Needed: 2,000 a year, two on each welding robot. The part sits on a thin sheet cover on the robot's lower arm and carries a clip for the welding cable.

- Under the 2 mm cover are two posts with M5 threads, 32 apart along the arm and 72 apart across it.
- At the arm's other end the two posts are placed as a mirror image. One part must serve both ends.
- The clip's foot is held by one of the two screws.
- Each clip carries about half a metre of cable at some 1.2 kg/m, swung at up to 197°/s.
- The part must spread that pull, so that the cover doesn't dent or tear at its holes.
- Stay within the cover's 96 mm width.
- Spatter falls on it.

A flat plate is enough: 3 mm DC01, laser cut and zinc plated, 64 along the arm by 90 across it, with corners rounded to 3. It lies on the cover and bridges both posts, so the cable's pull goes into two screws and a broad area instead of the rim of one hole in 2 mm sheet.

The two 5.5 holes are 32 and 72 apart, like the posts. A flat part has no right or left hand. Turned over, its hole pattern becomes the mirror image that the arm's other end needs, so one drawing and one stock number cover both places.

At 90 across it stays inside the cover's 96. Nothing is bent or threaded, because the posts have the threads.

The model, in FreeCAD:

```python
"""Clamp plate."""

import FreeCAD as App
import Part
from FreeCAD import Vector

CLAMP_PLATE = (64, 90)
PLATE_SPOTS = [(-20, -36), (12, 36)]
CLAMP_SHEET = 3

plate = Part.makeBox(CLAMP_PLATE[0], CLAMP_PLATE[1], CLAMP_SHEET, Vector(-CLAMP_PLATE[0] / 2, -CLAMP_PLATE[1] / 2, 0))
corners = [e for e in plate.Edges if e.BoundBox.ZLength > CLAMP_SHEET / 2]
plate = plate.makeFillet(3, corners)

holes = [Part.makeCylinder(5.5 / 2, CLAMP_SHEET + 2, Vector(x, y, -1)) for x, y in PLATE_SPOTS]

result = plate.cut(holes)
Part.show(result)
```
